The leads to the last motor of a robot wrist cross the bending joint along its axis, and twist there by up to 120° each way. They must be tied to the moving side close to that axis, so that they twist and don't swing.

The moving side offers a hollow steel journal. Its outer end face is the datum: 64 mm outside diameter, 30 mm bore, and two M3 threads, 9 mm apart on a line that passes 26 mm from the axis. Four sunk screw heads in 9 mm wells lie on a 47 mm circle, at 45° to the line that runs from the axis midway between the threads.

The tie belongs 45 mm inside the end face. Free depth ends at 58 mm. The bundle is about 4 mm thick. It is tied on while it hangs out of the journal, and is then pushed in with your part. Only the leads load it. 1,200 a year.

The tie point is deep in a bore, while the threads are on its end face, so an L of sheet does it: a foot on the face and a leg down the bore. The loads are only those of the leads, and 1.5 mm S235, cut by laser, folded once and zinc-plated, is stiff enough.

The leg is 10 mm wide and reaches 51.5 mm in. Its inner side lies 3.5 mm from the axis, so a 4 mm bundle tied to it runs within about 1.5 mm of the centre. Notches 1.5 mm deep and 6 mm long in both edges, centred at 45 mm, keep the cable tie from sliding.

The foot starts 10 mm wide and widens to 18 mm round the two 3.4 mm holes. It stays clear of the screw wells, and its rounded corners stay within the 64 mm face.

CAD program (CadQuery, mm):

```python
"""Lead bracket."""

import math
import cadquery as cq

CLEARANCE = {3: 3.4, 4: 4.5, 5: 5.5, 6: 6.6, 8: 9, 10: 11}  # ISO 273, medium

BEND_BEARING = (60, 78, 10)
BEND_BEARING_Y = -41
WRIST_HALF = 36
JOURNAL_SEAT = -BEND_BEARING_Y - WRIST_HALF + BEND_BEARING[2]
LEAD_SHEET, LEAD_ROOT, LEAD_HALF, LEAD_HOLES, LEAD_TIE_Y = 1.5, 6.5, 5, [(26, -4.5), (26, 4.5)], -8  # the leg reaches through the journal, and holds the last motor's leads near the bending joint's axis; LEAD_TIE_Y counts from the wrist's middle, with the journal's end face at y = -53
LEAD_BRACKET_Y = -WRIST_HALF - JOURNAL_SEAT - 2

t = r = LEAD_SHEET  # sheet thickness and inner bend radius


def tie_leg(half, waist, notch):
    """A strip with a notch in each edge for a cable tie."""
    length = waist + 5 + notch
    plane = cq.Workplane("YZ", origin=(LEAD_ROOT - r - t, 0, -r))
    strip = plane.center(0, -length / 2).rect(2 * half, length).extrude(t).edges("|X and <Z").fillet(2)
    notches = (
        cq.Workplane("YZ", origin=(LEAD_ROOT - r - t, 0, -r))
        .pushPoints([(-half, -waist), (half, -waist)])
        .rect(2 * notch, 6)
        .extrude(t)
    )
    return strip.cut(notches)


end, wide = LEAD_HOLES[1][0] + 5, LEAD_HOLES[1][1] + 4.5
waist = LEAD_TIE_Y - LEAD_BRACKET_Y - LEAD_SHEET
edge = [(LEAD_ROOT, LEAD_HALF), (13, LEAD_HALF), (19, wide), (end, wide)]

plate = (
    cq.Workplane("XY")
    .polyline([(u, -v) for u, v in edge] + edge[::-1])
    .close()
    .extrude(t)
    .edges("|Z and >X")
    .fillet(3)
    .edges(cq.selectors.BoxSelector((12.9, -wide - 1, 0.1), (19.1, wide + 1, t - 0.1)))
    .edges("|Z")
    .fillet(2)
)
holes = cq.Workplane("XY").pushPoints(LEAD_HOLES).circle(CLEARANCE[3] / 2).extrude(t)
plate = plate.cut(holes)

# quarter bend from the plate down to the leg
c = math.sqrt(0.5)
bend = (
    cq.Workplane("XZ")
    .moveTo(LEAD_ROOT, 0)
    .lineTo(LEAD_ROOT, t)
    .threePointArc((LEAD_ROOT - (r + t) * c, -r + (r + t) * c), (LEAD_ROOT - r - t, -r))
    .lineTo(LEAD_ROOT - r, -r)
    .threePointArc((LEAD_ROOT - r * c, -r + r * c), (LEAD_ROOT, 0))
    .close()
    .extrude(LEAD_HALF, both=True)
)

result = plate.union(bend).union(tie_leg(LEAD_HALF, waist, 1.5)).clean()
```
